- Holds the four brushes of a tachogenerator round its commutator, insulated from each other and from earth at 40 V.
- Datum: rear face of the steel field ring, z = 0, z rearward.
- Field ring: 72 mm bore, 84 outside, two M3 threads at radius 39, at 45 and 225°.
- Setting: the brushes must turn together by 6° each way to find neutral, stay centred, and then be fixed.
- Brush holders: four brass tubes, 6.02 mm outside, at 0, 90, 180 and 270°, axis at z = 7.7. Each has an 8 mm head, whose shoulder must sit 33 mm from the axis.
- Turning inside: commutator 42 mm, its risers 46.
- Room: 92 mm diameter, back to z = 19.
- Dry, about 80 °C, fine brush dust.
- 3,000 a year.

Insulation and four exact radial seats in one piece point to a moulding. PBT-GF30 V0 keeps its shape at 80 °C, and a side pin in the mould forms each brush seat.

The base is a flange 86 mm across and 3 mm thick. A lip under it, 71.8 mm across and 1.5 deep, pilots in the field ring's bore, so the carrier stays centred while it turns. Two curved slots, 3.4 mm wide at radius 39, give the M3 screws 6° of travel each way.

A round wall, 59 mm inside and 67 outside, rises to z = 13.5 and clears the risers by 6.5 mm. Its 6 mm holes take the tubes with 0.02 mm of interference, which is too little to hold them all: a moulded hole of this size varies by about 0.04 mm each way, and at 80 °C it outgrows the brass by another 0.01. Some tubes would be up to 0.03 mm loose, and their brush springs push them outward. Each tube is therefore also glued with epoxy, over the 3.5 mm that it sits in the wall, with its head held against the shoulder until the glue has set. Round each, an 8.3 mm spot in the wall gives the head a flat shoulder at radius 33. All four brushes thus sit at equal depth.

The part in FreeCAD (millimetres):

```python
"""Tacho carrier. z = 0 lies on the field ring, and the lip pilots in its bore; the slots let the brushes be set to neutral."""

import math

import FreeCAD as App
import Part
from FreeCAD import Vector

SIDES = (0, 90, 180, 270)
LEAD_IN = 0.5
GASKET_GAP = 0.8
CLEARANCE_HOLE = {3: 3.4, 4: 4.5, 5: 5.5}
YOKE_AT = 60
END_RING_T = 7.5
YOKE_SHEET = 4
YOKE_SHEETS = 38
SHIM_T, SHIMS = 1, 4  # in the motor's yoke, whose length helps to set how far back the carrier stands
STACK_AT, STACK_L = YOKE_AT + END_RING_T, YOKE_SHEET * YOKE_SHEETS + SHIM_T * SHIMS
HOUSING_AT = STACK_AT + STACK_L + END_RING_T
HOUSING_L = 72
HOUSING_BACK = HOUSING_L + GASKET_GAP
SENSOR_AT = HOUSING_AT + HOUSING_BACK
FIELD_SEAT = 18
FIELD_BORE = 72
FIELD_D = 84
FIELD_L = 24
CARRIER_T, CARRIER_BORE, CARRIER_D, CARRIER_H, CARRIER_SCREW_R, CARRIER_ANGLES = 3, 59, 67, 13.5, 39, (45, 225)
NEUTRAL_RANGE = 6  # degrees each way that the brush carrier turns on the field ring
TACHO_BRUSH_AT = 353.5
TUBE_D = 6
TUBE_HEAD = (8, 11)
FIELD_AT = SENSOR_AT + FIELD_SEAT
CARRIER_AT = FIELD_AT + FIELD_L

ORIGIN, X, Z = Vector(0, 0, 0), Vector(1, 0, 0), Vector(0, 0, 1)


def half_section(points):
    """The (r, z) outline of a round piece."""
    return Part.Face(Part.makePolygon([Vector(r, 0, z) for r, z in points + points[:1]]))


def slot_arc(r, half_angle, width):
    """A round-ended slot along an arc about the axis, centred on +x."""
    a = math.radians(half_angle)
    c, s, w = math.cos(a), math.sin(a), width / 2
    ri, ro = r - w, r + w
    edges = [
        Part.Arc(Vector(ro * c, -ro * s, 0), Vector(ro, 0, 0), Vector(ro * c, ro * s, 0)).toShape(),
        Part.Arc(Vector(ro * c, ro * s, 0), Vector(r * c - w * s, r * s + w * c, 0), Vector(ri * c, ri * s, 0)).toShape(),
        Part.Arc(Vector(ri * c, ri * s, 0), Vector(ri, 0, 0), Vector(ri * c, -ri * s, 0)).toShape(),
        Part.Arc(Vector(ri * c, -ri * s, 0), Vector(r * c - w * s, -r * s - w * c, 0), Vector(ro * c, -ro * s, 0)).toShape(),
    ]
    return Part.Face(Part.Wire(edges))


CARRIER_LIP, CARRIER_RIM = 1.5, FIELD_D + 2
TUBE_SEAT_R, TUBE_SPOT_D = CARRIER_D / 2 - 0.5, TUBE_HEAD[0] + 0.3

inner, outer, lip = CARRIER_BORE / 2, CARRIER_D / 2, FIELD_BORE / 2 - 0.1
carrier = half_section([(inner + 0.2, 0), (lip - 2, 0), (lip - 2, -CARRIER_LIP), (lip - LEAD_IN, -CARRIER_LIP), (lip, LEAD_IN - CARRIER_LIP),
                        (lip, 0), (CARRIER_RIM / 2, 0), (CARRIER_RIM / 2, CARRIER_T), (outer, CARRIER_T), (outer - 0.2, CARRIER_H), (inner, CARRIER_H)]).revolve(ORIGIN, Z, 360)

travel = slot_arc(CARRIER_SCREW_R, NEUTRAL_RANGE, CLEARANCE_HOLE[3]).extrude(Vector(0, 0, CARRIER_T))
for angle in CARRIER_ANGLES:
    carrier = carrier.cut(travel.rotated(ORIGIN, Z, angle))

# the tubes are pressed in and glued with epoxy
tube_z = TACHO_BRUSH_AT - CARRIER_AT
bore = Part.makeCylinder(TUBE_D / 2, 8, Vector(TUBE_SEAT_R - 7, 0, tube_z), X)
spot = Part.makeCylinder(TUBE_SPOT_D / 2, 5, Vector(TUBE_SEAT_R, 0, tube_z), X)
tube_hole = bore.fuse(spot)
for a in SIDES:
    carrier = carrier.cut(tube_hole.rotated(ORIGIN, Z, a))

result = carrier
Part.show(result)
```
